Design the beam that crosses a platform trolley's frame under the deck, near each pair of castors. Measure from the trolley's centreline and from the top of the side rails' ledges.

- The ledges run from 315 to 346 mm each side, where the rail's upright begins. A 5 mm root radius fills that corner.
- The deck board's underside is 19 mm up and must rest on the beam.
- Castor pads are welded to it at 221 mm each side and hold it up there.
- A lengthwise stringer is welded to its side at the middle and brings 750 N. The board adds 0.5 N/mm.
- Two M6 deck screws come down at 250 mm each side into rivet nuts, which need a 9 mm hole with a 10 mm countersink.
- Two per trolley make 4,000 a year.

Only 19 mm of height is available, so the strength has to come from width. A 38 x 19 x 2 mm steel box section laid flat fills the height and gives 1,190 mm³. Between the pads, 442 mm apart, the stringer's load gives 83 N m and the board 12 N m. Together that is about 80 MPa, against 355 MPa yield.

The beam is sawn square to 680 mm. Each end stops 6 mm from the rail's upright, 1 mm clear of the root, so it sits flat on the ledge.

The two rivet nut holes go through the top wall only. They lie 29 mm outboard of where the pads hold the beam up, away from the highest bending. They are drilled after the frame is welded, to the deck's own pattern, so that weld shrinkage doesn't shift them. They are plugged while the frame is powder coated.

The model, in CadQuery:

```python
"""Cross member, lying along x. The origin is at the middle of its length, width and height, so the ledges' top is at z = -9.5."""

import cadquery as cq

WIDTH = 700
RAIL_T = 4
ROOT_R = 5  # the rolled angle's root, EN 10056-1: all that lies on a ledge keeps clear of it, but it is not drawn
BOX_W, BOX_H, BOX_T, BOX_R = 38, 19, 2, 4  # 1 1/2 x 3/4 inch box section, which brings the deck level with the rails
CROSS_L = WIDTH - 2 * (RAIL_T + ROOT_R + 1)
RIVET_NUT_HOLE = 9
RIVET_NUT_SINK = 10
SCREW_Y = 250


def box_section(length):
    outer = cq.Workplane("XY").box(length, BOX_W, BOX_H).edges("|X").fillet(BOX_R)
    inner = (
        cq.Workplane("XY")
        .box(length, BOX_W - 2 * BOX_T, BOX_H - 2 * BOX_T)
        .edges("|X")
        .fillet(BOX_R - BOX_T)
    )
    return outer.cut(inner)


member = (
    box_section(CROSS_L)
    .copyWorkplane(cq.Workplane("XY", origin=(0, 0, BOX_H / 2)))
    .pushPoints([(-SCREW_Y, 0), (SCREW_Y, 0)])
    .cskHole(RIVET_NUT_HOLE, RIVET_NUT_SINK, 90, depth=BOX_H / 2)
)

result = member
```
